- Job: middle gear of a robot's wheel drive. Each drive has two in series, each reducing 44:12, and each robot has two drives: 80,000 a year.
- Datum: the end face on the motor's side.
- Runs on a fixed 2 mm steel pin, between 4.6 mm bosses at -0.2 and 9.0 mm.
- All mates: module 0.5, 20°.
- First place: driven by a 12-tooth nylon pinion (shift +0.3, 14 mm centres) at -0.1 to 2.9 mm. It drives the second gear at 3.4 to 6.2 mm, also at 14 mm centres.
- Second place: drives a 46-tooth nylon gear (shift -0.3, 14.5 mm centres) at 3.8 to 8.8 mm.
- Worst load: 87 mN·m on the second gear, with the motor stalled.
- Greased and closed; reverses constantly.

One piece can serve both places if its small teeth reach both mates. They run from 2.8 to 8.8 mm, which covers the second gear's 3.4 to 6.2 and the last gear's 3.8 to 8.8. One tool then makes all 80,000.

The worst tooth is on the small end of the second gear: 87 / 3 = 29 N. Over 5 mm of width, with a form factor of 0.3, that is about 39 MPa at stall. Acetal carries it, and slides well on the steel pin.

The large end has 44 teeth, shift -0.3, and is 2.8 mm wide. The small end has 12 teeth, shift +0.3, against undercut. A groove 1 mm deep leaves a 1.8 mm web, so the disc's thickness is more even and it cools flatter.

The bore is 2.1 mm. The gate sits in a well 0.6 mm deep, so that its stub stays below the running face.

CAD program (CadQuery, mm):

```python
"""Cluster gear."""

import math
import cadquery as cq

LEAD_IN = 0.3
MODULE, SHIFT, BACKLASH = 0.5, 0.3, 0.05
PINION_Z = 12
WHEEL_Z = 44
GEAR_FACE = 2.8
PINION_FACE = 6
PIN_D = 2
GATE_AT, GATE_WELL_D, GATE_WELL_DEPTH = (3.8, 0), 2.8, 0.6  # sinks the gate's stub below the cluster gear's running face


def polar(r, angle):
    return r * math.cos(math.radians(angle)), r * math.sin(math.radians(angle))


def spur(workplane, module, teeth, shift=0.0, backlash=BACKLASH):
    """An involute gear of 20 degrees with a tooth on +u; each flank is an arc through three of its points."""
    pitch, angle = module * teeth / 2, math.radians(20)
    base, tip, root = pitch * math.cos(angle), pitch + module * (1 + shift), pitch - module * (1.25 - shift)
    thick = module * (math.pi / 2 + 2 * shift * math.tan(angle)) - backlash
    involute = lambda a: math.tan(a) - a
    half = lambda r: math.degrees(thick / (2 * pitch) + involute(angle) - involute(math.acos(min(base / r, 1))))
    low = max(base, root)
    middle = (low + tip) / 2
    step = 360 / teeth
    outline = workplane.moveTo(*polar(root, -half(low)))
    for k in range(teeth):
        at = k * step
        if k:
            outline = outline.lineTo(*polar(root, at - half(low)))
        if root < low:
            outline = outline.lineTo(*polar(low, at - half(low)))
        outline = (
            outline
            .threePointArc(polar(middle, at - half(middle)), polar(tip, at - half(tip)))
            .lineTo(*polar(tip, at + half(tip)))
            .threePointArc(polar(middle, at + half(middle)), polar(low, at + half(low)))
        )
        if root < low:
            outline = outline.lineTo(*polar(root, at + half(low)))
    return outline.close()


wheel = spur(cq.Workplane("XY"), MODULE, WHEEL_Z, -SHIFT).extrude(GEAR_FACE)
groove = (
    cq.Workplane("XZ")
    .polyline([(4.2, GEAR_FACE), (4.5, 1.8), (8.5, 1.8), (8.8, GEAR_FACE)])
    .close()
    .revolve(360, (0, 0), (0, 1))
)
pinion = spur(cq.Workplane("XY", origin=(0, 0, GEAR_FACE)), MODULE, PINION_Z, SHIFT).extrude(PINION_FACE)
gate_well = (
    cq.Workplane("XY")
    .center(*GATE_AT)
    .circle(GATE_WELL_D / 2)
    .extrude(GATE_WELL_DEPTH, taper=10)
)

result = (
    wheel
    .cut(groove)
    .union(pinion)
    .faces("<Z")
    .workplane(origin=(0, 0, 0))
    .cskHole(PIN_D + 0.1, PIN_D + 0.1 + 2 * LEAD_IN, 90)
    .cut(gate_well)
)
```
